- A foam tailplane is screwed to a moulded saddle on top of an aircraft's fin. This piece, glued into the foam's underside, takes the screws and passes the load to the spar.
- Datum: the front screw's axis; x to the left, y aft, in mm.
- Screws: M3 at y = 0 and y = 59, with washers of 7. They have 8 of thread under the head, and the inserts in the saddle are 5 deep.
- Spar: carbon tube, 6 diameter, lying across the piece's top at y = 50.
- A servo with its arm must pass through from below: x = -11 to 22, y = 11 to 45.
- The foam allows x = -25 to 35 and y = -12 to 70.
- Load: 18 N up or down at the spar.
- 3,000 a year.

Screw heads would sink into foam, so a hard plate has to spread their grip and hold the spar. Laser-cut 3 mm plywood glues to both foam and carbon. With a 0.5 mm washer it leaves 4.5 mm of the screw's 8 mm for the insert.

An upward load of 18 N at the spar puts 18 × 50 / 59 = 15 N on the rear screw. Under a 7 mm washer that is about 0.5 MPa, so the wood won't crush.

The plate measures 51 × 74 mm. It sits off-centre because the servo does: the window, 35 × 37 mm, runs from x = -11 to 24, and strips of 9 and 7 mm remain beside it. Behind the window 21 mm of wood carries both the spar and the rear screw, which keeps that load path short. The servo can be changed without disturbing a glued joint of the plate.

CAD program (build123d, mm):

```python
"""Tailplane plate. y is the aircraft's: the front screw's axis lies at x = 0, y = 880, and the underside on z = 0."""

import math
from collections import namedtuple
from build123d import *

PLY = 3  # thickness of the plywood
TAIL_Z, TAIL_T = 309, 14
ELEVATOR_Y, ELEVATOR_THROW, ELEVATOR_HINGES, ELEVATOR_HORN_X = 960, 20, (-205, -70, 70, 205), 20
TAIL_SCREWS_Y, TAIL_PLATE = (880, 939), (-20, 31, 873, 947)
SERVO_W = 12.2
ARM_R = 17
HORN_DROP = 13
LINK_L = 57
CLEAR_M3 = 3.4
Control = namedtuple("Control", "frame hinges horn seat servo_z way near droop down up")
ELEVATOR = Control(Pos(0, ELEVATOR_Y, TAIL_Z), ELEVATOR_HINGES, ELEVATOR_HORN_X, 2.7, (SERVO_W - TAIL_T) / 2, 1, -1, 0, ELEVATOR_THROW, ELEVATOR_THROW)


def linkage(control):
    """In the control's frame: the servo's axis, and the pins in its arm and in the horn."""
    horn_pin = Vector(control.horn, 0, -control.seat - HORN_DROP)
    reach = math.sqrt(LINK_L**2 - (control.servo_z - ARM_R - horn_pin.Z) ** 2)
    return Vector(control.horn, -reach, control.servo_z), Vector(control.horn, -reach, control.servo_z - ARM_R), horn_pin


def linkage_point(control):
    return (control.frame * Pos(linkage(control)[0])).position


x0, x1, y0, y1 = TAIL_PLATE
axis = linkage_point(ELEVATOR)
with BuildPart() as plate:
    with BuildSketch():
        with Locations(((x0 + x1) / 2, (y0 + y1) / 2)):
            RectangleRounded(x1 - x0, y1 - y0, 3)
        with Locations((axis.X - 13.5, axis.Y + 4.5)):
            RectangleRounded(35, 37, 1, mode=Mode.SUBTRACT)  # the elevator servo and its arm
        with Locations(*((0, y) for y in TAIL_SCREWS_Y)):
            Circle(CLEAR_M3 / 2, mode=Mode.SUBTRACT)
    extrude(amount=PLY)

result = plate.part
```
